This shaft links the first and second gear stages that roll a robot's forearm. It runs in grease. Positions are along its axis, from the outer face of the inner bearing.

- Two ball bearings, 12 × 28 × 7, fill 0–7 and 45–52 mm. The far one sits in a cover that must pull off by hand tools, and the shaft must lift out after it.
- The driving wheel has a 15.00 mm bore, is 9 mm wide, and has a keyway for a 4 mm key. It must run at 7.5–16.5 mm.
- The driven wheel has 59 teeth, module 1.25, 20° pressure angle, at 48.75 mm centre distance. It occupies 17.2–27.2 mm.
- That wheel is split. Springs press its halves on opposite flanks with 157 N, to close the play.
- Torque: 4.5 N m steady, 9.1 N m peak, both ways.
- Quantity: 1,000 a year.

The centre distance fixes the pinion: 2 × 48.75 / 1.25 − 59 = 19 teeth. I cut it in one piece with the shaft. A loose pinion on a 15 mm seat, with a 1.8 mm keyway, would have only 1.0 mm of steel under its tooth root.

At peak the teeth carry 9.1 / 0.0119 + 157 ≈ 920 N, and the springs never let go, so the steel is 16MnCr5, case-hardened. The blank is turned, the teeth hobbed, and the seats ground after hardening.

The teeth run from 16.5 to 28 mm and cover the split wheel with 0.7 mm or more to spare at each end. Their end face is also the shoulder for the driving wheel. That wheel's seat is 15.03 mm, a press fit that carries the torque, and a key 8 mm long keeps the wheel from creeping.

The journals are 12.00 mm, a push fit, so cover and shaft come apart. The far shoulder stands at 44.7 mm, which leaves 0.3 mm of end float.

The part in CadQuery (millimetres):

```python
"""J4 first shaft."""

import math
import cadquery as cq

LEAD_IN = 0.5
STEP_LEAD_IN = 0.3
TIGHT = 0.03
END_FLOAT = 0.3
CASE_FLOOR = 131
CASE_RIM = 171
KEY_WIDE, KEY_LENGTH, KEY_DEPTH = 4, 8, 2.5  # DIN 6885 width, length, depth in the shaft
BEARING_BORE, BEARING_WIDE = 12, 7  # 16001
BACKLASH = 0.05
MODULE, TEETH = 1.25, 19
WHEEL_WIDE = 9
WHEEL_BORE = 15
LAY_SEAT = 6
J4_SPAN = CASE_RIM - CASE_FLOOR + 2 * LAY_SEAT
START, END, WHEEL = 16.5, 28, 7.5  # its teeth run from start to end; the wheel before it begins at wheel


def polar(radius, angle):
    return radius * math.cos(math.radians(angle)), radius * math.sin(math.radians(angle))


def tooth_gap(low, high):
    """Involute tooth gap, 20 degrees, beside a tooth on +x."""
    pitch_r = MODULE * TEETH / 2
    base_r, root_r, out_r = pitch_r * math.cos(math.radians(20)), pitch_r - 1.25 * MODULE, pitch_r + 1.1 * MODULE
    mid_r = (base_r + out_r) / 2
    gap = 180 / TEETH

    def involute(r):
        angle = math.acos(min(base_r / r, 1))
        return math.tan(angle) - angle

    def flank(r, side):
        half_gap = 90 / TEETH + math.degrees(BACKLASH / 2 / pitch_r + involute(r) - involute(pitch_r))
        return polar(r, gap + side * half_gap)

    return (
        cq.Workplane("XY", origin=(0, 0, low))
        .moveTo(*flank(root_r, -1))
        .lineTo(*flank(base_r, -1))
        .threePointArc(flank(mid_r, -1), flank(out_r, -1))
        .threePointArc(polar(out_r, gap), flank(out_r, 1))
        .threePointArc(flank(mid_r, 1), flank(base_r, 1))
        .lineTo(*flank(root_r, 1))
        .close()
        .extrude(high - low)
    )


length = J4_SPAN - END_FLOAT
top = length - BEARING_WIDE
bearing_r = BEARING_BORE / 2
before_r = (WHEEL_BORE + TIGHT) / 2
after_r = WHEEL_BORE / 2
tip_r = MODULE * (TEETH + 2) / 2

# (radius, z) corners of the turned shaft
profile = [
    (0, 0),
    (bearing_r - LEAD_IN, 0),
    (bearing_r, LEAD_IN),
    (bearing_r, BEARING_WIDE),
    (before_r - STEP_LEAD_IN, BEARING_WIDE),
    (before_r, BEARING_WIDE + STEP_LEAD_IN),
    (before_r, START),
    (tip_r, START),
    (tip_r, END),
    (after_r, END),
    (after_r, top - STEP_LEAD_IN),
    (after_r - STEP_LEAD_IN, top),
    (bearing_r, top),
    (bearing_r, length - LEAD_IN),
    (bearing_r - LEAD_IN, length),
    (0, length),
]
shaft = cq.Workplane("XZ").polyline(profile).close().revolve(360, (0, 0, 0), (0, 1, 0))

# The wheel's press fit carries the torque; this short key keeps it from creeping.
key_slot = (
    cq.Workplane("YZ", origin=(WHEEL_BORE / 2 - KEY_DEPTH, 0, WHEEL + WHEEL_WIDE / 2))
    .slot2D(KEY_LENGTH, KEY_WIDE, 90)
    .extrude(KEY_WIDE)
)
shaft = shaft.cut(key_slot)

gap = tooth_gap(START, END)
for k in range(TEETH):
    shaft = shaft.cut(gap.rotate((0, 0, 0), (0, 0, 1), k * 360 / TEETH))

result = shaft
```
